A robot's shoulder motor hangs below a steel ring, and this part joins the two and keeps the reducer's grease above the motor; 1,000 are needed a year. Measured from the ring's underside, the ring has a 64 mm bore, four M4 threads on a 93 mm circle at 60, 120, 240 and 300 degrees, a 4 mm pin on a 38.5 mm radius at 90 degrees, and a lip of 104 mm inside diameter round the seat; a 30 mm hub turns in the bore, ending 3 mm above that face. The motor weighs 1.7 kg, peaks at about 2.3 N m, and has a 60 mm square face, a 50 mm pilot 3 mm high, a 14 mm shaft and four holes for M5 on a 70 mm circle at 45 degrees.

The part must centre a motor on a bore and seal round its shaft, so it is a turned piece of 6061-T6.

- A 102 mm flange, 10 mm thick, fits inside the lip and leaves the four M4 heads outside the motor's square.
- The spigot is 0.04 mm under 64 mm and does the centring. The pin hole is 4.1 mm, so the pin only sets the angle.
- The spigot's groove leaves 1.15 mm for a 1.5 mm O-ring, a squeeze of 0.35 mm.
- A 24 mm seat, 5 mm deep, takes a seal for the 14 mm shaft.
- The spigot's middle is recessed to 1.5 mm above the joint face, which leaves 1.5 mm to the turning hub.
- The motor's pilot sits in a 50 mm bore 3.5 mm deep, so the motor rests on its face.
- The M5 threads lie outside the O-ring and can go right through.

The model, in FreeCAD:

```python
"""Shoulder motor flange."""

import math
import FreeCAD as App
import Part
from FreeCAD import Vector

CLEAR = {3: 3.4, 4: 4.5, 5: 5.5, 6: 6.6, 8: 9}
GROOVE_W = 2
GROOVE_DEEP = 1.15
PLAY = 0.04
LEAD_IN = 0.5


def circle_of(radius, count=None, start=0, angles=None):
    """Hole centres on a bolt circle."""
    angles = angles or [start + 360 * k / count for k in range(count)]
    return [(radius * math.cos(math.radians(a)), radius * math.sin(math.radians(a))) for a in angles]


MOTOR_60 = dict(pilot=50, pilot_h=3, circle=35, screw=5, shaft=14)
GEAR_25 = dict(inner_circle=38.5, screw=4)
FLANGE_60 = dict(d=102, t=10, spigot=64, spigot_h=4.5, seal=24, seal_z=-1.5, seal_w=5, screws=circle_of(46.5, angles=(60, 120, 240, 300)))  # screws: the four M4 into the ring
FLANGE_PIN_PLAY = 0.1  # the spigot centres a motor flange; the pin only clocks it
SPIGOT_RIM = 6
GROOVE_LAND = 1.5


def hole(d, z0, z1, at):
    return [Part.makeCylinder(d / 2, z1 - z0, Vector(x, y, z0)) for x, y in at]


def turned(profile):
    """Revolves a profile of (radius, z) about the upright axis."""
    points = [Vector(r, 0, z) for r, z in profile]
    face = Part.Face(Part.makePolygon(points + points[:1]))
    return face.revolve(Vector(0, 0, 0), Vector(0, 0, 1), 360)


def broken(profile, *corners, size=LEAD_IN):
    """The profile with a chamfer at each of the numbered corners."""
    out = []
    for k, p in enumerate(profile):
        near = (profile[k - 1], profile[(k + 1) % len(profile)])
        out += [tuple(a + (b - a) * size / math.dist(p, q) for a, b in zip(p, q)) for q in near] if k in corners else [p]
    return out


def tube(bore, d, z0, z1):
    return [(bore / 2, z0), (d / 2, z0), (d / 2, z1), (bore / 2, z1)]


def inner_dowel(gear):
    """The place of the ring's pin, which is as thick as the reducer's screws."""
    return [(0, gear["inner_circle"])]


def flange_profile(flange, motor):
    """z = 0 is the face that lies on the joint; the motor stands on top."""
    outer, top, seal_z = flange["d"] / 2, flange["t"], flange["seal_z"]
    low, spigot, seal, pilot, way = -flange["spigot_h"], (flange["spigot"] - PLAY) / 2, flange["seal"] / 2, motor["pilot"] / 2, motor["shaft"] / 2 + 2
    floor, rim, back = top - motor["pilot_h"] - 0.5, flange["spigot"] / 2 - SPIGOT_RIM, seal_z + flange["seal_w"]
    return broken([(seal, seal_z), (rim, seal_z), (rim, low), (spigot, low), (spigot, 0), (outer, 0), (outer, top), (pilot, top), (pilot, floor), (way, floor), (way, back), (seal, back)], 0, 3, 6, 7)


def flange_groove(flange):
    """The spigot's O-ring groove: its floor's diameter and its two sides."""
    low = GROOVE_LAND - flange["spigot_h"]
    return flange["spigot"] - 2 * GROOVE_DEEP, low, low + GROOVE_W


def motor_bolts(motor):
    return circle_of(motor["circle"], 4, 45)


flange = FLANGE_60
motor = MOTOR_60
gear = GEAR_25

part = turned(flange_profile(flange, motor))
floor, low, high = flange_groove(flange)
part = part.cut(turned(tube(floor, flange["d"], low, high)))

holes = hole(CLEAR[4], 0, flange["t"], flange["screws"])
holes += hole(gear["screw"] + FLANGE_PIN_PLAY, 0, flange["t"], inner_dowel(gear))
holes += hole(motor["screw"], 0, flange["t"], motor_bolts(motor))
part = part.cut(holes)

result = part
Part.show(result)
```
